A rack of parts tilts about a shaft and is dipped in warm water. Between the shaft's end plates and the rack's frame we need two long members, one at each side. That makes 40 a year.

Datum: the member's own centre.
- The end plate bears on its inner vertical face, with M6 screws at mid-height, 70 mm to each side of the centre.
- Two bars of the rack's frame cross underneath, 500 mm to each side. Their top faces are 15 mm below the centreline, and each is held by a vertical M6 screw.

With the load all at one end of the rack, that end of the member carries about 125 N. Low weight matters, because a motor has to tilt it all. The member is wetted at every dip.

From the load at 500 mm to the screw at 70 mm the lever is 430 mm, so the bending is 125 x 0.43 = 54 N m. An anodised 30 mm aluminium profile with 8 mm slots has a section modulus of about 2.1 cm³. It sees 25 MPa, and its end sags about 1.5 mm, which a dipping rack can live with.

The slots save work. The end plate's M6 screws go into slot nuts, so that face needs no drilling and the plate can be shifted to centre the rack. The only holes are two of 6.6 mm, straight down at ±500 mm, where the bending has run out.

I saw the profile to 1,030 mm, which covers the full width of the 30 mm bars below. The height of 30 mm puts its underside exactly on them.

The model, in build123d:

```python
"""Cross bar."""

from build123d import *

SIDES = (-1, 1)
CORNERS = [(a, b) for a in SIDES for b in SIDES]
Z = Vector(0, 0, 1)
CUT = Mode.SUBTRACT
CLEAR = {3: 3.4, 4: 4.5, 5: 5.5, 6: 6.6, 8: 9, 10: 11}
PROFILE_30 = (30, 8, 2.2, 8.2, 2, 6, 6.8, 3.4, 1.7)
RACK_X = 500


def window(w, h, radius, points):
    """Openings with round corners in the open sketch."""
    with Locations(*points):
        RectangleRounded(w, h, radius, mode=CUT)


def bosses(d, points, way, length, mode=Mode.ADD):
    with Locations(*[Plane(p, z_dir=way) for p in points]):
        Cylinder(d / 2, length, align=(Align.CENTER, Align.CENTER, Align.MIN), mode=mode)


def drilled(d, points, way, depth):
    bosses(d, points, way, depth, CUT)


def slot_section(size, slot, lip, chamber, web, core, bore, void, skin):
    """Aluminium profile with a T-slot in each face."""
    face = size / 2
    half = [(core - web, core), (chamber, chamber + web), (chamber, face - lip), (slot / 2, face - lip), (slot / 2, face + 1)]
    with BuildSketch(Plane.YZ) as sketch:
        RectangleRounded(size, size, skin)
        Circle(bore / 2, mode=CUT)
        with PolarLocations(0, 4):
            Polygon(*half, *[(-x, y) for x, y in half[::-1]], align=None, mode=CUT)
        window(void, void, 1, [(a * (face - skin - void / 2), b * (face - skin - void / 2)) for a, b in CORNERS])
    return sketch.sketch


with BuildPart() as piece:
    extrude(slot_section(*PROFILE_30), RACK_X + 15, both=True)
    drilled(CLEAR[6], [(a * RACK_X, 0, 15) for a in SIDES], -Z, 30)

result = piece.part
```
